- Back half of a 230 V car charger's wall-hung case: IP65, outdoors, -30 to +50 °C, 20,000 a year.
- Datum: seam centre; x right, y up, z forward, mm.
- Cover: outline 162×279, arcs R316, corners R28, widest at y -3. Its tongue, 2.5 deep, lies 1.8 to 3 inside the outline, over a gasket 2 wide and 3.4 high.
- Cover's M4 inserts: z 0, at (±37, ±116), (±60, ±42), with 7×1 O-rings.
- Power board: back at z -50; 2.9 screws at (±45, -30), (±45, 20), (±19, 99); M4 screw terminals, 10 square, at x ±10 and 37, y 38 and -8.
- M25 gland on top, leaning 2° back: y 135.6, z -30.
- Vent membrane, 12 across: (0, -112).
- Wall bracket: plate 100 wide, at z -75; hooks 20×2 at x ±40, front z -62.2, tips y 80; M4 screw from below at z -52, seat y -134.2, through a tongue 30 wide that ends at z -45, into a heat-set insert M4×8 for a 5.6 hole.
- 100 N any way at the socket, y -85.5.

Rain, 100 N at the socket and a blind fit on the bracket shape this part. It is injection moulded in flame-retardant polycarbonate, which insulates the mains and stays tough in frost. Walls are 3 mm, with 2° draft.

- **Seam:** the groove is 5 mm deep, so the tongue leaves 2.5 mm for the 3.4 mm gasket, a 26% squeeze. Eight screw columns meet the inserts hard, so tightening can't add to it. A 0.75 mm deep seat on each column squeezes its O-ring by 25%.
- **Bracket:** the pockets are 2.4 mm deep for 2 mm hooks. Their mouths flare, because nobody can see them while hanging the box. An outward pull puts about 100 x 158 / 207 = 76 N on the locking screw. Two feet at the socket's height pass an inward push straight to the plate.
- **Gland:** the shell's top is arched, so a flat 35 mm pad carries the gland's washer.

The model, in CadQuery:

```python
"""Rear shell."""

from math import hypot, radians, sqrt, tan
import cadquery as cq

HEIGHT, WIDTH, WALL, DRAFT = 279, 162, 3, 2
ARC, CORNER, BELLY = 316, 28, -3  # radius of sides and ends, of the corners; height of the widest line
DEPTH, BACK_EDGE, BAND, STEP_IN = 62, 8, 7.5, 3  # rear shell
GROOVE = (1.2, 3.8)
GROOVE_H = 5
CASE_SCREWS = [(i * x, j * y) for x, y in ((37, 116), (60, 42)) for i in (-1, 1) for j in (-1, 1)]
HEAD_SEAT, O_RING, O_RING_GROOVE, O_RING_FITTED = -3.6, (7, 1), 9.6, 0.75  # an O-ring seals each case screw
CASE_BOSS = 10.6
M4_SEAT = 5.6
RIB, BOSS, PILOT = 1.4, 6, 2.45  # for 2.9 thread-forming screws
VENT = (0, -112)
SOCKET_Y = -85.5
POWER_Z = -50
POWER_SCREWS = [(i * x, y) for x, y in ((45, -30), (45, 20), (19, 99)) for i in (-1, 1)]
TERMINAL_IN = 38
TERMINAL_OUT = -8
BOARD_RESTS = [(i * 6.5, y) for y in (TERMINAL_IN - 8.5, TERMINAL_OUT + 8.5) for i in (-1, 1)]
GLAND_Y = 135.6
GLAND_Z = -30
GLAND_WALL = 3.6
GLAND_THREAD = 25
GLAND_PAD = 35
SHEET = 2
BRACKET_W = 100
BRACKET_FOOT = -136.2
WALL_Z = -77
HOOK_W, POCKET_TOP, POCKET_L, POCKET_PLAY, LEAD_IN = 20, 80, 14, 0.2, (4, 5, 2)
HOOK_X, HOOK_Z = (BRACKET_W - HOOK_W) / 2, -DEPTH - POCKET_PLAY - SHEET / 2
TONGUE_W = 30
TAB_END = -45
LOCKING_Z = -52
FEET, LOCKING_BOSS = [(i * 42, SOCKET_Y) for i in (-1, 1)], (0, BRACKET_FOOT + SHEET + 6)
GLAND_SEAT = cq.Plane(cq.Location((0, GLAND_Y, GLAND_Z), (-90 - DRAFT, 0, 0)))
LOCKING_SEAT = cq.Plane.named("XZ", (0, BRACKET_FOOT + SHEET, LOCKING_Z))


def post(spots, d, root, tip, draft=0.0, plane="XY"):
    """Round posts along the plane's normal, d across at the tip and wider toward the root."""
    h = abs(tip - root)
    foot, up = cq.Vector(0, 0, root), cq.Vector(0, 0, tip - root)
    if draft:
        pin = cq.Solid.makeCone(d / 2 + h * tan(radians(draft)), d / 2, h, foot, up)
    else:
        pin = cq.Solid.makeCylinder(d / 2, h, foot, up)
    return cq.Workplane(plane).pushPoints(spots).eachpoint(lambda loc: pin.moved(loc), True)


def block(at, size, root, tip, draft=0.5):
    """A rib or pad along z, of this size at the tip and wider toward the root."""
    grow = 2 * abs(tip - root) * tan(radians(draft))
    return (
        cq.Workplane("XY", origin=(at[0], at[1], root))
        .rect(size[0] + grow, size[1] + grow)
        .extrude(tip - root, taper=draft)
    )


def corner(inset, up):
    """Where a right corner's round meets the side arc and the end arc; up is 1 or -1."""
    side, end = ARC - WIDTH / 2, ARC - HEIGHT / 2
    dx, dy = side, -up * end - BELLY  # from the side arc's centre to the end arc's
    gap = hypot(dx, dy)
    k = up * sqrt((ARC - CORNER) ** 2 - gap**2 / 4) / gap
    x, y = dx / 2 - k * dy, dy / 2 + k * dx  # centre of the round, from the side arc's centre
    grow = (ARC - inset) / (ARC - CORNER)
    return (x * grow - side, y * grow + BELLY), ((x - dx) * grow, (y - dy) * grow - up * end)


def outline(inset, z):
    """The barrel outline: four arcs with round corners."""
    (sx, sy), (ex, ey) = corner(inset, 1)
    (tx, ty), (fx, fy) = corner(inset, -1)
    x, y = WIDTH / 2 - inset, HEIGHT / 2 - inset
    return (
        cq.Workplane("XY", origin=(0, 0, z))
        .moveTo(tx, ty)
        .threePointArc((x, BELLY), (sx, sy))
        .tangentArcPoint((ex, ey), relative=False)
        .threePointArc((0, y), (-ex, ey))
        .tangentArcPoint((-sx, sy), relative=False)
        .threePointArc((-x, BELLY), (-tx, ty))
        .tangentArcPoint((-fx, fy), relative=False)
        .threePointArc((0, -y), (fx, fy))
        .tangentArcPoint((tx, ty), relative=False)
        .close()
    )


def tub(inset):
    """The rear shell's solid form, so far under its skin."""
    form = outline(STEP_IN + inset, 0).extrude(inset - DEPTH, taper=DRAFT)
    return form.faces("<Z").edges().fillet(BACK_EDGE - inset)


def tie_ribs(root, tip):
    """A rib from each case screw's boss to the nearest wall."""
    ribs = []
    for x, y in CASE_SCREWS:
        if abs(y) > abs(x):
            ribs.append(block((x, y * 1.1), (RIB, abs(y) * 0.2), root, tip))
        else:
            ribs.append(block((x * 1.2, y), (abs(x) * 0.4, RIB), root, tip))
    return ribs


def hook_pocket():
    """Takes the bracket's right hook. Its mouth is a funnel, sideways and in depth."""
    (wide, long, deep), side, mouth = LEAD_IN, HOOK_X - HOOK_W / 2 - 2 * POCKET_PLAY, POCKET_TOP - POCKET_L
    back = HOOK_Z - SHEET / 2 - POCKET_PLAY
    pocket = block(
        (HOOK_X - wide / 2, POCKET_TOP + (WALL - POCKET_L) / 2),
        (HOOK_W + 2 * wide, POCKET_L + WALL),
        -DEPTH,
        back - WALL,
        1,
    )
    profile = [
        (mouth - 0.2, -DEPTH),
        (mouth - 0.2, back - deep),
        (mouth + long, back),
        (POCKET_TOP, back),
        (POCKET_TOP, -DEPTH),
    ]
    near = cq.Wire.makePolygon([cq.Vector(side - wide, y, z) for y, z in profile], close=True)
    # drafted for a slide that leaves sideways
    far = near.offset2D(WIDTH / 2 * tan(radians(0.6)), "intersection")[0].translate(cq.Vector(WIDTH / 2, 0, 0))
    funnel = (
        cq.Workplane("XY", origin=(0, 0, WALL_Z))
        .polyline([
            (side - wide, mouth - 0.2),
            (WIDTH, mouth - 3),
            (WIDTH, POCKET_TOP + 3),
            (side, POCKET_TOP),
            (side, mouth + long),
        ])
        .close()
        .extrude(DEPTH)
    )
    return pocket.cut(cq.Workplane(obj=cq.Solid.makeLoft([near, far])).intersect(funnel))


floor = WALL - DEPTH
shell = tub(0).union(outline(0, 0).extrude(-BAND, taper=DRAFT)).cut(tub(WALL))

inside = (
    cq.Workplane(GLAND_SEAT)  # flat for the gland's nut
    .workplane(offset=-GLAND_WALL)
    .center(0, 2)
    .box(44, 56, WALL, centered=(True, True, False))
)
inside = inside.union(post(CASE_SCREWS, 13.6, -DEPTH, 0, 1))
for rib in tie_ribs(-DEPTH, -2):
    inside = inside.union(rib)
for x, y in ((74, 0), (63.5, 82), (64.5, -82)):
    for side in (-1, 1):
        inside = inside.union(block((side * x, y), (10, RIB), -DEPTH, -2))
inside = inside.union(post(POWER_SCREWS, BOSS, -DEPTH, POWER_Z, 0.5))
for spot in BOARD_RESTS:  # under the board, beside the terminals at x ±10, against the screwdriver's push
    inside = inside.union(block(spot, (8, RIB), -DEPTH, POWER_Z))
inside = inside.union(block(LOCKING_BOSS, (CASE_BOSS, 12), -DEPTH, LOCKING_Z + CASE_BOSS / 2, 1))
shell = shell.union(inside.intersect(tub(WALL / 2)))

groove = (
    outline(GROOVE[0], 0)
    .extrude(-GROOVE_H, taper=1)
    .cut(outline(GROOVE[1] - 0.1, -GROOVE_H).extrude(GROOVE_H + 1, taper=1))
)
shell = (
    shell.cut(groove)
    .cut(post(CASE_SCREWS, 9.6, -DEPTH, HEAD_SEAT, 1))
    .cut(post(CASE_SCREWS, O_RING_GROOVE, 0, -O_RING_FITTED, 2))
    .union(post(CASE_SCREWS, O_RING[0], -O_RING_FITTED, 0, 2))  # holds the O-ring and bears on the insert
    .cut(post(CASE_SCREWS, 4.3, HEAD_SEAT, 0))
    .cut(post(POWER_SCREWS, PILOT, POWER_Z, floor))
    .cut(post([VENT], 4, floor, -DEPTH, 1))
    .union(post([(0, 0)], GLAND_PAD, -WALL / 2, 0, 10, GLAND_SEAT))  # flat seat for the gland's washer
    .cut(post([(0, 0)], GLAND_THREAD + 0.2, 0, -GLAND_WALL, DRAFT + 0.5, GLAND_SEAT))  # gland hole M25
)

pocket = hook_pocket()
shell = (
    shell.union(pocket)
    .union(pocket.mirror("YZ"))
    .union(post(FEET, 12, -DEPTH, WALL_Z + SHEET, 1))  # bear on the bracket's plate
    .cut(post(FEET, 8, WALL_Z + SHEET, -DEPTH, 1))
)

tongue_flat = (
    cq.Workplane(LOCKING_SEAT)  # flat for the bracket's tongue
    .center(0, TAB_END + 1 - LOCKING_Z - DEPTH / 2)
    .box(TONGUE_W + 2, DEPTH, WALL, centered=(True, True, False))
)
shell = (
    shell.cut(tongue_flat)
    .cut(block((0, LOCKING_BOSS[1] - 2), (5, 11), -DEPTH, LOCKING_Z - 4.5, 1))
    .cut(post([(0, 0)], M4_SEAT, 0, -9.5, plane=LOCKING_SEAT))
)

result = shell
```
